- Carries the roll drive of a robot wrist from a belt pulley at the elbow to a gear at the far end of the forearm.
- Datum: front face of the front bearing; distances run rearward.
- Two 6806 bearings, 30 × 42 × 7, at 0 to 7 and 484 to 491. The front one goes on over the gear end.
- Gear: a socket with 41 involute teeth, module 0.7, from −58 to its mouth at −46. Gear and bearings stand in three separate pilots.
- Pulley: a hexagon socket, 27 across flats, from 491 to 511. Its M5 set screw bears on one flat at 500.
- A second shaft, 22 across, turns inside at another speed.
- Up to 7.5 Nm and 4,400 rpm.
- One per robot, 1,500 a year.

The torque is small; length and speed shape this shaft. I take drawn C45 tube, 34 outside and 24 inside, which leaves 1 mm round the inner shaft. Over 484 mm between bearings its first whirling speed is about 21,000 rpm, far above 4,400. Only the ends are turned.

Shoulders at 7 and 484 locate the bearings on seats of 30.01, and a circlip groove lies in front of the first. The spline's tips are 29.8, so that bearing passes over them. Ten millimetres of teeth enter the socket, with 0.18 of play on each tooth, because three pilots can't line up exactly.

Behind the teeth a neck of 26.8 lets the hob run out. It is the weakest section: 7,500 Nmm over 1,350 mm³ gives 5.6 MPa.

The rear end is milled to a hexagon of 26.9, 19 long, which slides into the pulley.

The model, in CadQuery:

```python
"""Roll tube. z runs rearward; the brief's datum, the front face of the front bearing, lies at z = -398."""

import math
import cadquery as cq


def polar(radius, angle):
    return radius * math.cos(math.radians(angle)), radius * math.sin(math.radians(angle))


EDGE = 0.5
TIGHT = 0.01  # comes off the seat of a pressed outer ring, and goes on that of an inner ring
BEARING_WIDTH = 7  # 6806
CIRCLIP_GROOVE, CIRCLIP_THICK = 28.6, 1.5  # DIN 471: groove, thickness
ROLL_HEX = 27
HEX_PLAY = 0.1  # comes off the hexagon; the pulley's set screw takes it up
SPLINE_MODULE, HOB_ROOM = 0.7, 9

# Involute teeth that slide into a broached socket; it meets its socket across three pilots
SPLINE_TEETH, SPLINE_TIPS = 41, 29.8
SPLINE_PLAY = 0.18  # comes off each tooth of the shaft
SPLINE_NECK = round(SPLINE_MODULE * (SPLINE_TEETH - 2.75), 1)

ROLL_BEARINGS = (-398, 86)  # the rear one locates the tube; the front one's outer ring slides, and a wave spring presses it forward
WAVE_AT = ROLL_BEARINGS[0] + BEARING_WIDTH
ROLL_TEETH_AT = (-454, -444)
TUBE_END = 112
HEX_SHOULDER = 93
TUBE_BORE, TUBE_OUTSIDE = 24, 34
SEAT = 30 + TIGHT


def flank(module, teeth, backlash, count):
    """(radius, half the tooth's angle in degrees) from the root of a 20 degree involute tooth to its tip."""
    pitch, pressure = module * teeth / 2, math.radians(20)
    base, root = pitch * math.cos(pressure), pitch - 1.25 * module
    start = max(base, root)
    radii = [root] * (root < base) + [start + (pitch + module - start) * (k / (count - 1)) ** 1.5 for k in range(count)]
    rolls = [math.acos(min(1, base / r)) for r in radii]
    return [(r, math.degrees((math.pi * module / 2 - backlash) / 2 / pitch + math.tan(pressure) - pressure - math.tan(a) + a)) for r, a in zip(radii, rolls)]


def gear(module, teeth, backlash, start, end):
    line = flank(module, teeth, backlash, 3)
    outline = cq.Workplane("XY", origin=(0, 0, start))
    for k in range(teeth):
        (root, low, middle, tip), (root2, low2, middle2, tip2) = (
            [polar(r, k * 360 / teeth + side * half) for r, half in line] for side in (-1, 1)
        )
        outline = outline.moveTo(*root) if k == 0 else outline.lineTo(*root)
        outline = (
            outline.lineTo(*low)
            .threePointArc(middle, tip)
            .lineTo(*tip2)
            .threePointArc(middle2, low2)
            .lineTo(*root2)
        )
    return outline.close().extrude(end - start)


def groove(d, z0, z1):
    return cq.Workplane("XY", origin=(0, 0, z0)).circle(d).circle(d / 2).extrude(z1 - z0)


# turned tube
tube = (
    cq.Workplane("XZ")
    .polyline([
        (TUBE_BORE / 2, ROLL_TEETH_AT[0]),
        (SPLINE_TIPS / 2, ROLL_TEETH_AT[0]),
        (SPLINE_TIPS / 2, -403),
        (SEAT / 2, -402),
        (SEAT / 2, WAVE_AT),
        (TUBE_OUTSIDE / 2, WAVE_AT),
        (TUBE_OUTSIDE / 2, ROLL_BEARINGS[1]),
        (SEAT / 2, ROLL_BEARINGS[1]),
        (SEAT / 2, TUBE_END),
        (TUBE_BORE / 2, TUBE_END),
    ])
    .close()
    .revolve(360, (0, 0), (0, 1))
)
tube = tube.faces("<Z or >Z").edges("%CIRCLE").chamfer(EDGE)
tube = tube.edges(cq.selectors.RadiusNthSelector(-1)).chamfer(EDGE)

# circlip groove and the hob's run-out
tube = tube.cut(groove(CIRCLIP_GROOVE, ROLL_BEARINGS[0] - CIRCLIP_THICK - 0.1, ROLL_BEARINGS[0]))
tube = tube.cut(groove(SPLINE_NECK, ROLL_TEETH_AT[1], ROLL_TEETH_AT[1] + HOB_ROOM))

# spline
hob = (
    cq.Workplane("XY", origin=(0, 0, ROLL_TEETH_AT[0]))
    .circle(SPLINE_TIPS)
    .extrude(ROLL_TEETH_AT[1] - ROLL_TEETH_AT[0])
    .cut(gear(SPLINE_MODULE, SPLINE_TEETH, SPLINE_PLAY, *ROLL_TEETH_AT))
)
tube = tube.cut(hob)

# hexagon
mill = (
    cq.Workplane("XY", origin=(0, 0, HEX_SHOULDER))
    .circle(ROLL_HEX)
    .polygon(6, (ROLL_HEX - HEX_PLAY) / math.cos(math.radians(30)))
    .extrude(TUBE_END - HEX_SHOULDER)
)
result = tube.cut(mill)
```
